A belt track presses down on a robot's body from above. Two upright guide rods with springs carry it. One piece must join the rods to the track's two side plates.

Datum: midway between the rods, x along the track.

- Rods: at x = ±65, y = 0, each with a flat 17 mm foot tapped M6.
- Side plates below: 8 mm thick, centred on y = ±34.5, running from x = -168 to 180. Their top edges are tapped M4 at x = -120, 0 and 120.
- Free width in the box: 280 mm.
- Springs push down with up to 265 N at each rod.
- A body held out sideways puts up to 29 N·m on a rod's foot.
- Five a year; damp and dusty.

Everything this piece joins lies on two parallel faces, so a length of 6061 flat bar with drilled holes does the job. At five a year nothing else is worth a set-up.

It is 348 mm long, to match the side plates from end to end, and therefore sits 6 mm off the rods' middle. It is 115 mm wide.

The rods' moment is the main load. 29 N·m splits to both side plates. On a strip only 50 mm wide and 12 mm thick that gives 14,500/(50 × 12²/6) = 12 MPa, so the rod's foot stands on a stiff base.

Six 4.5 mm holes take screws from above into the side plates. Two 6.6 mm holes take screws from below into the rods. All are plain through holes, drilled from one side.

The model, in build123d:

```python
"""Hanger."""

from build123d import *

CLEAR = {2: 2.2, 3: 3.4, 4: 4.5, 5: 5.5, 6: 6.6, 10: 11}
ROD_PITCH = 130
HANGER = (348, 115, 12)
IDLER_X, TRACK_L = 80, 300
CHEEK_T = 8
CHEEK_GAP = 61
CHEEK_X = (62, 410)
CHEEK_SCREWS = (110, 230, 350)
TRACK_MID = IDLER_X + TRACK_L / 2
UP, DOWN = (Align.CENTER, Align.CENTER, Align.MIN), (Align.CENTER, Align.CENTER, Align.MAX)


def drilled(d, depth):
    Cylinder(d / 2, depth, align=DOWN, mode=Mode.SUBTRACT)


RODS = [(-ROD_PITCH / 2, 0), (ROD_PITCH / 2, 0)]
CHEEK_Z = (CHEEK_GAP + CHEEK_T) / 2
HANGER_SCREWS = [(x - TRACK_MID, s * CHEEK_Z) for x in CHEEK_SCREWS for s in (-1, 1)]

with BuildPart() as hanger:
    with Locations((sum(CHEEK_X) / 2 - TRACK_MID, 0)):
        Box(*HANGER, align=UP)
    with Locations((0, 0, HANGER[2])):
        with Locations(*HANGER_SCREWS):
            drilled(CLEAR[4], HANGER[2])
        with Locations(*RODS):
            drilled(CLEAR[6], HANGER[2])

result = hanger.part
```
